This panel holds the robot's rear switches and sockets and closes the window behind them. It lies on a flat slope of the plastic shell. Measure up the slope from its lower edge, and sideways from the centre line.

The slope is 208 long, ±150 wide at the bottom and ±275 at the top. The window runs from 66 to 175 up and widens from ±150 to ±190. M4 nuts sit behind the shell at (±155, 53) and (±232, 185).

All nine fittings take the standard 22.3 hole. Their leads end at: main switch (138, 130), stop (-55, 95), reset (-115, 95), charging (75, 95), auxiliary (10, 95), network (60, 150), USB (10, 150), (-40, 150) and (-90, 150). The stop's collar is 62 across.

People slap the stop and tug at plugs, in rain and sun. Ten a year.

The fittings need a stiffer seat than the plastic shell, and one that can be fitted out on the bench and connected last. That makes it a separate flat plate, laser cut from 1.9 mm aluminium 5052 and powder coated. Ten a year justify no tool, and a new socket layout costs only a new cutting file.

The outline follows the slope: ±166 wide at 42 up, ±258 at 196, with corners rounded to 6. That keeps it about 8 inside the slope's side edges. It overlaps the window by more than 20 all round, enough for a bed of sealant and for the four 4.5 screw holes, which lie outside the window.

All nine holes are 22.3. The stop's collar ends 31 from its centre, and the nearest socket's flange, 29 across, stays about 11 clear of it.

CAD program (OpenSCAD, mm):

```openscad
// Tail panel.

$fn = 96;
eps = 0.01;

CLEAR_M4 = 4.5;
PANEL_T = 1.9;
PANEL_HOLE = 22.3;  // IEC 60947-5-1 mounting hole
PANEL_R = 6;
TAIL_PANEL = [[166, 42], [258, 196]];
TAIL_SCREWS = [for (s = [-1, 1], p = [[155, 53], [232, 185]]) [s * p.x, p.y]];
TAIL_FITTINGS = [
    [138, 130],   // switch
    [-55, 95],    // stop
    [-115, 95],   // reset
    [75, 95],     // charge
    [10, 95],     // aux
    [60, 150],    // lan
    [10, 150],    // usb_right
    [-40, 150],   // usb_left
    [-90, 150],   // usb_scale
];

function both_halves(half) =
    concat(half, [for (i = [len(half) - 1 : -1 : 0]) [-half[i].x, half[i].y]]);

module bore(d, z0, z1, at = [[0, 0]]) {
    for (p = at)
        translate([p.x, p.y, z0 - eps])
            cylinder(d = d, h = z1 - z0 + 2 * eps);
}

// A polygon with rounded corners.
module outline(points, radius) {
    offset(r = radius)
        offset(delta = -radius)
            polygon(points);
}

difference() {
    linear_extrude(PANEL_T)
        outline(both_halves(TAIL_PANEL), PANEL_R);
    bore(CLEAR_M4, 0, PANEL_T, TAIL_SCREWS);
    bore(PANEL_HOLE, 0, PANEL_T, TAIL_FITTINGS);
}
```
